Each end of a slide's moving table needs a cover that keeps two steel stoppers, a rubber scraper and a band presser in place against the table's flat end. Heights are from the barrel's top, which the cover must not touch, and x is from the centre line. M4 threads are at x ±24.5, height 11, for button-head screws (head 7.6 mm wide, 2.2 mm high), and each screw clamps through a steel spacer 6 mm in diameter. The stoppers, at x ±10.5, height 11, have a 10 mm flange 1.5 mm thick and an 8 mm body, 6 mm long overall; they must meet the stop bolt before the cover does. The stop bolt is M8, 10 mm from the centre line at height 10.5. Scraper and presser are T-shaped, 1.5 mm thick each, with a 17 mm stem and a head up to 22 mm wide from height 3 to 4.8. The scraper's rubber head reaches 5.1 when free; the cover must squeeze it, so that it cannot rise. The cover may rise to height 21. On one side the table runs on 6 mm past this end face, from 31.7 mm off the centre line, and the cover must fit beside it. It must also keep in two side scrapers, whose grooves open in the end face at x ±28.5, from height 2 to 5.4. It sees dust and knocks but no stopping load. We fit 6,000 a year.

Nothing here carries the stop's blow: it passes through the steel stoppers into the table. That allows a moulded cover, in PBT-GF30 for stiffness in a thin wall.

The cover is 5.7 mm thick, so the 6 mm stoppers stand 0.3 mm proud and are hit first. It is 63 mm wide and runs from 1 mm above the barrel to 20.5 mm. That leaves 0.2 mm beside the part of the table that runs on, and the cover's lower wall, up to height 2.8, stands before the ends of the side scrapers.

The pockets for stoppers, scraper and presser open toward the table, and the mould parts on that face. The stopper's recess is 1.7 mm deep for a 1.5 mm flange. The T-shaped pocket is 3 mm deep, just enough for presser and scraper together, and 0.1 mm wider on each side. Its roof, at height 4.9, clears the presser by 0.1 mm and squeezes the scraper's head by 0.2 mm, so that it cannot rise.

The rest is cored 3 mm deep behind a 2.7 mm front, with 1.8 mm side walls, to avoid thick lumps that sink. Counterbores 2.6 mm deep leave 3.1 mm under the screw heads, the length for the steel spacers, so the plastic does not carry the clamp load alone. A small visor stands out 1.8 mm over the band. It reaches 1.5 mm past the stoppers, but its top is 3.3 mm below the stop bolt, so the stoppers still meet the bolt first.

CAD program (FreeCAD, mm):

```python
"""End cover. y = 0 lies on the table's end, z = 47 on the barrel's top, from which the brief counts its heights."""

import math
import FreeCAD as App
import Part
from FreeCAD import Vector

draft = 1
end_cover_w, end_cover_t, end_cover_z0, end_cover_z1 = 63, 5.7, 48, 67.5
end_screw_x = 24.5
end_screw_z = 58
end_cbore_d, end_cbore_depth, end_wall, end_core_depth = 8.2, 2.6, 1.8, 3
visor_w, visor_h, visor_reach = 18, 2, 1.8
spacer_d = 6
stopper_x, stopper_d, stopper_flange_d, stopper_flange_t = 10.5, 8, 10, 1.5
tee_stem_w, tee_head_w, tee_z0, tee_z1, tee_t = 17, 22, 50, 51.8, 1.5  # scraper and presser
tee_play = 0.1
Y = Vector(0, 1, 0)
Z = Vector(0, 0, 1)


def window(a0, a1, b0, b1, radius, y=0):
    """A rounded rectangle between two pairs of edges, in the cross-section at y."""
    def line(p, q):
        return Part.LineSegment(Vector(p[0], y, p[1]), Vector(q[0], y, q[1])).toShape()

    def arc(p, q, r):
        return Part.Arc(Vector(p[0], y, p[1]), Vector(q[0], y, q[1]), Vector(r[0], y, r[1])).toShape()

    r = radius
    k = r * (1 - math.sqrt(0.5))
    return Part.Wire([
        line((a0 + r, b0), (a1 - r, b0)),
        arc((a1 - r, b0), (a1 - k, b0 + k), (a1, b0 + r)),
        line((a1, b0 + r), (a1, b1 - r)),
        arc((a1, b1 - r), (a1 - k, b1 - k), (a1 - r, b1)),
        line((a1 - r, b1), (a0 + r, b1)),
        arc((a0 + r, b1), (a0 + k, b1 - k), (a0, b1 - r)),
        line((a0, b1 - r), (a0, b0 + r)),
        arc((a0, b0 + r), (a0 + k, b0 + k), (a0 + r, b0)),
    ])


def drill(at, along, d, depth):
    """A cutter for a hole, at full diameter to its depth."""
    return Part.makeCylinder(d / 2, depth + 0.5, at - along * 0.5, along)


def tee(bottom, top, play=0):
    """The outline by which scraper and presser hang in the end cover."""
    stem = tee_stem_w / 2 + play
    head = tee_head_w / 2 + play
    corners = [(-stem, bottom), (stem, bottom), (stem, tee_z0), (head, tee_z0),
               (head, top), (-head, top), (-head, tee_z0), (-stem, tee_z0), (-stem, bottom)]
    return Part.Face(Part.makePolygon([Vector(x, 0, z) for x, z in corners]))


def end_cover_hollows():
    """What the mould's core forms, from the face that lies on the table."""
    outline = window(end_wall - end_cover_w / 2, end_cover_w / 2 - end_wall,
                     end_cover_z0 + end_wall, end_cover_z1 - end_wall, 1)
    coring = Part.Face(outline).extrude(Y * end_core_depth)
    kept = [Part.makeBox(tee_head_w + 2 * end_wall, end_core_depth, tee_z1 + end_wall - end_cover_z0,
                         Vector(-tee_head_w / 2 - end_wall, 0, end_cover_z0))]
    for way in (-1, 1):
        kept.append(Part.makeCylinder(stopper_flange_d / 2 + 1.3, end_core_depth,
                                      Vector(way * stopper_x, 0, end_screw_z), Y))
        kept.append(Part.makeCylinder(end_cbore_d / 2 + 1.4, end_core_depth,
                                      Vector(way * end_screw_x, 0, end_screw_z), Y))
    hollows = [coring.cut(kept),
               tee(end_cover_z0 - 1, tee_z1 + tee_play, tee_play).extrude(Y * (2 * tee_t))]
    r, depth = stopper_flange_d / 2 + 0.1, stopper_flange_t + 0.2
    return hollows + [Part.makeCylinder(r, depth, Vector(x, 0, end_screw_z), Y) for x in (-stopper_x, stopper_x)]


inset = end_cover_t * math.tan(math.radians(draft))
cover = Part.makeLoft([
    window(-end_cover_w / 2, end_cover_w / 2, end_cover_z0, end_cover_z1, 0.6),
    window(-end_cover_w / 2 + inset, end_cover_w / 2 - inset,
           end_cover_z0 + inset, end_cover_z1 - inset, 0.6 - inset, end_cover_t),
], True, True)

visor_z = end_cover_z0 + 0.2
visor_tip_w = visor_w - 2 * visor_reach / math.tan(math.radians(60))
visor = Part.Face(Part.makePolygon([
    Vector(-visor_w / 2, end_cover_t, visor_z),
    Vector(visor_w / 2, end_cover_t, visor_z),
    Vector(visor_tip_w / 2, end_cover_t + visor_reach, visor_z),
    Vector(-visor_tip_w / 2, end_cover_t + visor_reach, visor_z),
    Vector(-visor_w / 2, end_cover_t, visor_z),
])).extrude(Z * visor_h)
cover = cover.fuse(visor).removeSplitter()

cover = cover.cut(end_cover_hollows())
holes = []
for way in (-1, 1):
    holes.append(drill(Vector(way * stopper_x, 0, end_screw_z), Y, stopper_d + 0.2, end_cover_t + 1))
    holes.append(drill(Vector(way * end_screw_x, 0, end_screw_z), Y, spacer_d + 0.2, end_cover_t + 1))
    holes.append(drill(Vector(way * end_screw_x, end_cover_t, end_screw_z), -Y, end_cbore_d, end_cbore_depth))

result = cover.cut(holes).removeSplitter()
Part.show(result)
```
